- Clamps a welding torch to a robot's wrist, so that a new torch points exactly where the old one did.
- Datum: lower face of the insulating disc above, 80 mm across; depth counts down.
- Disc: 4 mm thick, with a recess 50 mm wide and 2 deep. A 4 mm ceramic pin stands 5 mm out of it on a 70 mm circle, at 30°.
- Fixing: six M4 screws from below on the same circle, evenly spaced from 0°, each in an insulating bush with a 5.4 × 11.5 mm shank and a 9.5 mm cup round the head. The shank must reach at least 3 mm into the disc.
- Torch: 44 mm shank, with two conical seats for M6 cone points 18 mm below its top end, at 0° and 90°; its 26 mm cable comes from above.
- Load: 3 kg, centred about 100 mm below and 100 mm to the side, plus knocks.
- Carries welding potential; spatter.
- 3,000 a year.

It is a flanged socket, so it is turned, from 6061-T6 to spare the wrist weight.

The flange is 80 mm across and 8 thick. With the 11.5 mm bush shank that leaves 3.5 mm inside the insulating disc, so no straight gap leads from this live part to a screw. A 49.97 mm pilot centres it. The pin enters a blind hole and can't fall out.

Below is a sleeve 60 mm across. That is the largest that clears the bush cups: they start at a radius of 35 − 4.75 = 30.25 mm. It leaves a wall of 8 mm round the torch.

The socket is 44.04 mm wide and 32 deep, long enough to keep the torch from rocking. The shank stops against a shoulder with a 38 mm hole for the cable.

Two M6 cone-point screws, a quarter turn apart, seat in the shank. They hold the torch and also fix its angle.

CAD program (CadQuery, mm):

```python
"""Torch mount. z points up along the torch's axis, and the insulating disc's lower face is at z = -204; angles count from x toward y."""

import cadquery as cq

FLANGE_Z = -200
FLANGE_D = 80
PILOT_H = 2
MOUNT_Z, MOUNT_PILOT_D = FLANGE_Z - 4, 50
TOOL_PIN = (4, 14)  # ceramic; it passes the insulator and is shut in between blind holes in mount and flange
TORCH_D, TORCH_TOP_Z = 44, -212
MOUNT_HOLE_D = 5.5  # the bushes take the holes of an M5
CONE_SCREW = (6, 10)  # their cone points seat in the shank and clock the torch

PCD = 70
BOTTOM_Z, SHANK_D = -244, 60
TOP_Z = MOUNT_Z + PILOT_H - 0.2
LEAD = 0.4

shank_r, flange_r, pilot_r = SHANK_D / 2, FLANGE_D / 2, (MOUNT_PILOT_D - 0.03) / 2
bore_r, throat_r = (TORCH_D + 0.04) / 2, 38 / 2

# Half section, with a lead-in on each edge that stands out
mount = (
    cq.Workplane("XZ")
    .polyline([
        # outside, going up
        (shank_r - LEAD, BOTTOM_Z),
        (shank_r, BOTTOM_Z + LEAD),
        (shank_r, TORCH_TOP_Z),
        (flange_r - LEAD, TORCH_TOP_Z),
        (flange_r, TORCH_TOP_Z + LEAD),
        (flange_r, MOUNT_Z - LEAD),
        (flange_r - LEAD, MOUNT_Z),
        (pilot_r, MOUNT_Z),
        (pilot_r, TOP_Z - LEAD),
        (pilot_r - LEAD, TOP_Z),
        # bore, going down
        (throat_r + LEAD, TOP_Z),
        (throat_r, TOP_Z - LEAD),
        (throat_r, TORCH_TOP_Z + LEAD),
        (throat_r + LEAD, TORCH_TOP_Z),
        (bore_r, TORCH_TOP_Z),
        (bore_r, BOTTOM_Z + LEAD),
        (bore_r + LEAD, BOTTOM_Z),
    ])
    .close()
    .revolve(360, (0, 0, 0), (0, 1, 0))
)

mount_holes = (
    cq.Workplane("XY", origin=(0, 0, TORCH_TOP_Z))
    .polarArray(PCD / 2, 0, 360, 6)
    .circle(MOUNT_HOLE_D / 2)
    .extrude(FLANGE_Z - TORCH_TOP_Z)
)

pin_hole = (
    cq.Workplane("XY", origin=(0, 0, (MOUNT_Z + FLANGE_Z) / 2))
    .polarArray(PCD / 2, 30, 360, 1)
    .circle(TOOL_PIN[0] / 2)
    .extrude(TOOL_PIN[1] / 2 + 1, both=True)
)

# Torch screws, one from the front and one from the left
front_hole = (
    cq.Workplane("YZ", origin=(shank_r - 10, 0, -230))
    .circle(CONE_SCREW[0] / 2)
    .extrude(11)
)
left_hole = (
    cq.Workplane("XZ", origin=(0, shank_r + 1, -230))
    .circle(CONE_SCREW[0] / 2)
    .extrude(11)
)

result = mount.cut(mount_holes).cut(pin_hole).cut(front_hole).cut(left_hole)
```
